The slide carries the tester's load cell down to the work, 100 mm from its top position. In mm, at that position: x 0 is the screw's plane, y runs forward and z up from the fixed unit's lower rear edge.
- Four guide blocks, 27 wide, tops at y 24: x ±25, z 137 and 184; each has M3 threads in a 20 square.
- Ball nut housing on the front: M5 screws at x ±23, z 160.5. The nut's flange comes back to y 40.
- Stops: pads 7 across at x ±33, y 30, met from above at z 20 after 102 of travel; one at x 0, z 208.
- Cell mount on the front: M4 screws at x ±12, z -44 and -32.
- Rear adapter: M4 at x ±15.5, z -55.
- The fixed end plate fills z 0 to 10; its opening is 57 x 16.

Press load: 100 N up at y 66. 60 a year.

A wide upper part rides on the four guide blocks, and a narrow tongue passes the end plate. One flat piece of 6061, milled and anodised, does both and keeps the cell square to the guides.

The tongue is 52 wide and 12 thick, with about 2 mm free all round in the opening. It is the weak place. The load acts 36 mm in front of its middle, and over 146 mm of free length it turns 3,600 x 146 / (69,000 x 7,488) = 0.001 rad, so the probe gives 0.04 mm. A flat plate could grow by less than 4 mm before it meets the nut's flange. The give is repeatable and can be corrected.

The upper part is 79 wide, from z 122 to 206. Its shoulders meet the lower stops after 102 mm, and its top edge meets the upper one after 2 mm. The guide screws are sunk 5 mm, so that an M3 x 10 reaches 3 mm into the blocks' 3.5 mm threads. The nut housing, 18 high, lies flat between the two middle rows of these screws, about 1 mm clear of their counterbores.

The part in build123d (millimetres):

```python
"""Z slide."""

from build123d import *

PITCH = {3: 0.5, 4: 0.7, 5: 0.8, 8: 1.25, 10: 1.5}
CLEAR = {3: 3.4, 4: 4.5, 5: 5.5, 8: 9, 10: 11}  # ISO 273 medium
CBORE = {3: (6.5, 3.4), 4: (8, 4.4), 5: (9.5, 5.4), 8: (14, 8.6)}  # for ISO 4762 heads
SEAT = 1  # depth of the rail grooves in the fixed plate behind the slide
BLOCK_12 = (27, 45.4, 32.4, 3, 13, 20, 3.5)
Z_PLATE_T = 12
Z_GAUGE = 50
Z_BLOCKS = (137, 184)
SLIDE_Y, SLIDE_T = Z_PLATE_T - SEAT + BLOCK_12[4], 12
SLIDE_FACE = SLIDE_Y + SLIDE_T
SLIDE_W, SLIDE_Z, SLIDE_SINK = 79, (122, 206), 5
TONGUE_W, TONGUE_END = 52, -66
NUT_BLOCK_Z = (151.5, 169.5)
NUT_BLOCK_SCREWS = (-23, 23)
NUT_MID = sum(NUT_BLOCK_Z) / 2
ADAPTER_SCREWS = [(-15.5, -55), (15.5, -55)]
MOUNT_SCREWS = [(x, TONGUE_END + z) for x in (-12, 12) for z in (22, 34)]
WAY = {"X": Vector(1, 0, 0), "Y": Vector(0, 1, 0), "Z": Vector(0, 0, 1)}
DOWN = (Align.CENTER, Align.CENTER, Align.MAX)
CENTRE = [(0, 0)]
CUT = Mode.SUBTRACT


def across(size, middle=0):
    return middle - size / 2, middle + size / 2


def corners(length, width=None, at=(0, 0)):
    return [(x, y) for x in across(length, at[0]) for y in across(width or length, at[1])]


def plane(axis, level):
    return {"X": Plane.YZ.offset(level), "Y": Plane.XZ.offset(-level), "Z": Plane.XY.offset(level)}[axis]


def on(side, level, points=CENTRE):
    """Places on the face that looks toward side ("+Z", "-Y", ...), with z out of it; points give the other two coordinates."""
    out = WAY[side[1]] * (1 if side[0] == "+" else -1)
    return [Plane(plane(side[1], level).from_local_coords(p), x_dir=WAY["Y" if side[1] == "X" else "X"], z_dir=out).location for p in points]


def polygon(points):
    """A sketch through (x, y) or (x, y, corner radius)."""
    with BuildSketch() as sketch:
        with BuildLine():
            Polyline([p[:2] for p in points], close=True)
        make_face()
        for x, y, radius in (p for p in points if len(p) == 3):
            fillet(sketch.vertices().sort_by_distance((x, y))[0], radius)
    return sketch.sketch


def symmetric(half):
    """A sketch from its right half."""
    return polygon([*half, *[(-p[0], *p[1:]) for p in reversed(half)]])


def prism(axis, span, sketch, mode=Mode.ADD):
    extrude(plane(axis, min(span)) * sketch, amount=abs(span[1] - span[0]), dir=WAY[axis], mode=mode)


def drill(places, d, depth):
    with Locations(*places):
        Cylinder(d / 2, depth, align=DOWN, mode=CUT)


def tap(places, m, depth, blind=True):
    drill(places, m, depth)
    if blind:
        drill(places, round(m - PITCH[m] + 0.01, 1), depth + 3 * PITCH[m])


def counterbore(places, m, through, sink=None):
    drill(places, CLEAR[m], through)
    drill(places, CBORE[m][0], sink or CBORE[m][1])


def row(xs, y):
    return [(x, y) for x in xs]


Z_BLOCK_AT = [(x, z) for x in across(Z_GAUGE) for z in Z_BLOCKS]
SLIDE_SCREWS = [p for at in Z_BLOCK_AT for p in corners(BLOCK_12[5], at=at)]

with BuildPart() as slide:
    half = [(TONGUE_W / 2, TONGUE_END), (TONGUE_W / 2, SLIDE_Z[0], 2.5), (SLIDE_W / 2, SLIDE_Z[0]), (SLIDE_W / 2, SLIDE_Z[1], 3)]
    prism("Y", (SLIDE_Y, SLIDE_FACE), symmetric(half))
    counterbore(on("+Y", SLIDE_FACE, SLIDE_SCREWS), 3, SLIDE_T, SLIDE_SINK)
    tap(on("+Y", SLIDE_FACE, row(NUT_BLOCK_SCREWS, NUT_MID)), 5, SLIDE_T, blind=False)
    tap(on("+Y", SLIDE_FACE, MOUNT_SCREWS), 4, 7.5)
    tap(on("+Y", SLIDE_FACE, ADAPTER_SCREWS), 4, SLIDE_T, blind=False)

result = slide.part
```
